This rod links a servo crank to a robot finger, with 27 mm between its pins and up to 370 N in it. Taking the crank pin as origin and the line to the finger's pin as x, the crank pin is 2.515 mm in diameter in a slot 2.2 mm wide, and the finger's pin is 2.51 mm between lugs 3 mm apart; with the finger closed, the crank's 5 mm neck stands with its centre at x = 5.7 mm, 3.26 mm to one side, in the same plane as the rod. Both ends swing under grease, indoors, and 600 rods are needed a year.

A straight rod does not pass. The neck's edge comes to 0.76 mm from the pin line, and a bar 2.9 mm wide reaches 1.45 mm. So the rod has a hook: its centre line dips about 1 mm away from the neck near x = 5.5 mm and returns by 11 mm, which leaves about 0.25 mm.

The hook costs bending. At 370 N the section of 2.9 × 2 mm carries 64 MPa of direct stress and about 130 MPa from the 1 mm offset, under 200 MPa together, which hard phosphor bronze takes.

Bronze also makes bushes unnecessary: the eyes run directly on the hardened pins, at 370 / (2.5 × 2) = 74 MPa. They are 5.2 mm across and reamed to 2.55 mm. The profile is flat, so it is laser-cut from 2 mm sheet, and only the two bores are machined afterwards. The thickness leaves 0.1 mm a side in the crank's slot.

CAD program (CadQuery, mm):

```python
"""Push rod long. Bronze, so that its eyes are their own bushes."""

import math

import cadquery as cq

PIVOT_BORE = 2.55
ROD_T = 2
ROD_W = 2.9
ROD_EYE = (5.2, PIVOT_BORE)
ROD_LONG, ROD_THUMB = 27, 21.8
SWING_BORE = 3.5
ROD_SHAPES = {ROD_LONG: ([(5.5, -1.1), (11, 0.15)], ROD_EYE), ROD_THUMB: ([(5.8, 1.3)], (6.2, SWING_BORE))}


def make_bar(path, width, thickness, eyes):
    """A flat link along a path; eyes are the outside diameter and the bore at each end."""
    ends = list(zip((path.startPoint(), path.endPoint()), eyes))
    bar = cq.Workplane("XY").newObject(path.offset2D(width / 2)).toPending().extrude(thickness)
    for end, (eye_d, _) in ends:
        bar = bar.union(cq.Workplane("XY").moveTo(end.x, end.y).circle(eye_d / 2).extrude(thickness))

    def at_neck(edge):
        """True for an upright edge where the bar runs into an eye."""
        c = edge.Center()
        on_eye = any(abs(math.hypot(c.x - end.x, c.y - end.y) - eye_d / 2) < 1e-4 for end, (eye_d, _) in ends)
        return on_eye and path.distance(edge) < width / 2 + 1e-3

    bar = bar.edges("|Z").filter(at_neck).fillet(1.5)
    for end, (_, bore) in ends:
        bar = bar.cut(cq.Workplane("XY").moveTo(end.x, end.y).circle(bore / 2).extrude(thickness))
    return bar.translate((0, 0, -thickness / 2))


length = ROD_LONG

corners, far_eye = ROD_SHAPES[length]
path = cq.Wire.makePolygon([cq.Vector(x, y, 0) for x, y in [(0, 0), *corners, (length, 0)]]).fillet(5)

result = make_bar(path, ROD_W, ROD_T, [ROD_EYE, far_eye])
```
